Please design the seal between a robot's deck and the electronics housing on it. The joint must hold to IP67 and be reopened for service. 150 a year.

Datum: mid-wheelbase, on the centre line. The housing covers x = -364 to 3 and y = ±133. Eight M4 screws hold it, at x = -305, -195 and -30 with y = ±113, and at (-321, 0) and (-14, 0). Steel rings 7 mm across and 2.3 mm long sit round the screws and set the gap.

Inside the seal line must lie the deck's hatch (x = -300 to -20, y = ±98) and every hole in the housing's floor. The outermost of these reaches y = 117. Outside it must lie the deck's own screws, whose heads begin at y = ±125.6 and x = -334.6.

Only 8.6 mm is free along each side, between the floor's outermost hole and the deck's screw heads. A 5 mm band from y = 117.5 to 122.5 passes between them. The loop is 326 x 245 mm overall. A narrow band also needs less screw force than a sheet covering the whole floor.

EPDM stands weather and water. A 3 mm sheet squeezed to the rings' 2.3 mm is compressed by 23 percent, however hard the screws are tightened.

The screws lie just inside the band, so a 14 mm pad joins it at each one. The pad's 6.9 mm hole grips the 7 mm ring, so gasket and rings are laid in place as one piece. The joints between pad and band are rounded at 2 mm. The shape is laser-cut from sheet and needs no tool.

CAD program (CadQuery, mm):

```python
"""Housing gasket."""

import math
import cadquery as cq

GASKET_T = 3
LIMITERS = {3: (3.2, 6), 4: (4.3, 7)}  # steel rings in the gaskets, where sheet lies on sheet
POCKET_R = 10
HOUSING_SCREWS = [(x, side * 113) for x in (-305, -195, -30) for side in (1, -1)] + [(-321, 0), (-14, 0)]
HOUSING_SEAL, SEAL_BAND, SEAL_PAD = (-168, 326, 245), 5, 14  # a narrow gasket round all holes of the floor: middle, length, width


def opening(middle, length, width, grow=0):
    return (
        cq.Workplane("XY")
        .center(middle, 0)
        .rect(length + 2 * grow, width + 2 * grow)
        .extrude(GASKET_T)
        .edges("|Z")
        .fillet(POCKET_R + grow)
    )


def limiter_holes(body, points, size):
    """A little tight, so that the gasket keeps its rings."""
    return (
        body.faces(">Z")
        .workplane(origin=(0, 0, GASKET_T))
        .pushPoints(points)
        .hole(LIMITERS[size][1] - 0.1)
    )


def pad_corner(edge):
    c = edge.Center()
    return any(
        math.dist((c.x, c.y), screw) < SEAL_PAD / 2 + 0.01 and abs(c.y - screw[1]) > 0.01
        for screw in HOUSING_SCREWS
    )


pads = cq.Workplane("XY").pushPoints(HOUSING_SCREWS).circle(SEAL_PAD / 2).extrude(GASKET_T)

gasket = (
    opening(*HOUSING_SEAL)
    .cut(opening(*HOUSING_SEAL, -SEAL_BAND))
    .union(pads)
    .edges("|Z")
    .filter(pad_corner)
    .fillet(2)
)
gasket = limiter_holes(gasket, HOUSING_SCREWS, 4)

result = gasket
```
